In a robot's hollow joint, a bundle of cables and air hoses must be kept off a shaft that spins round it at up to 6,000 rpm. This part stands between the two, and turns only with the joint, up to 152° each way in its far socket. Datum: z along the joint's axis.

- Held in a steel hub: bore Ø27.70 from z −2 to 12, ending on a shoulder at z −2 whose opening is Ø25.
- Steadied at its far end in a plastic cover: socket Ø28.8, bottom at z 115.5, opening Ø25.
- Spinning shaft: bore Ø29 from z 13 to 68.5, then Ø29.5 to z 72.5.
- Bundle: Ø19.5, greased, twisting up to 152° each way; it must meet no edge.
- 3,000 a year.

Between a 19.5 mm bundle and a 29 mm spinning bore there is room for only a thin wall. I take drawn stainless tube, 28 mm outside with a 1 mm wall. It leaves 0.5 mm to the shaft all round. The 26 mm bore is wider than the 25 mm openings at both ends, so the bundle never touches the tube's edges.

The gap holds only if the tube stands true. Its lower end is therefore turned to 27.73 mm, 0.03 mm over the hub's bore, and pressed 14 mm deep against the shoulder. That end is faced square in the same collet.

The far end has 0.4 mm of play a side in its socket. If the tube leaned that far, it would move about 0.4 × 56 / 103 = 0.22 mm at the shaft's end, and still run clear. At 117 mm long, it stops 0.5 mm short of the socket's bottom, so the cover isn't pushed off its seat.

CAD program (FreeCAD, mm):

```python
"""Cable tube. Keeps the harness from the spinning input shaft and rotor. Its turned and faced end is pressed home in the hub, so that it stands true to the axis."""

import FreeCAD as App
import Part
from FreeCAD import Vector

TUBE_D = 28
TUBE_WALL = 1
TUBE_LOW = -2
TUBE_L = 117
TUBE_SEAT_D, TUBE_SEAT_L, TUBE_PRESS = 27.7, 14, 0.03  # the hub's bore for the tube's turned end, and that end's interference


def section(points):
    """The half section of a round piece, from (radius, z) points."""
    return Part.Face(Part.makePolygon([Vector(r, 0, z) for r, z in points + points[:1]]))


def cable_tube_profile():
    r, bore, seat, step, top = TUBE_D / 2, TUBE_D / 2 - TUBE_WALL, (TUBE_SEAT_D + TUBE_PRESS) / 2, TUBE_LOW + TUBE_SEAT_L + 0.5, TUBE_LOW + TUBE_L
    return [
        (bore, TUBE_LOW),
        (seat - 0.3, TUBE_LOW),
        (seat, TUBE_LOW + 0.3),
        (seat, step),
        (r, step + 0.3),
        (r, top - 0.3),
        (r - 0.3, top),
        (bore, top),
    ]


tube = section(cable_tube_profile()).revolve(Vector(0, 0, 0), Vector(0, 0, 1), 360)

result = tube
Part.show(result)
```
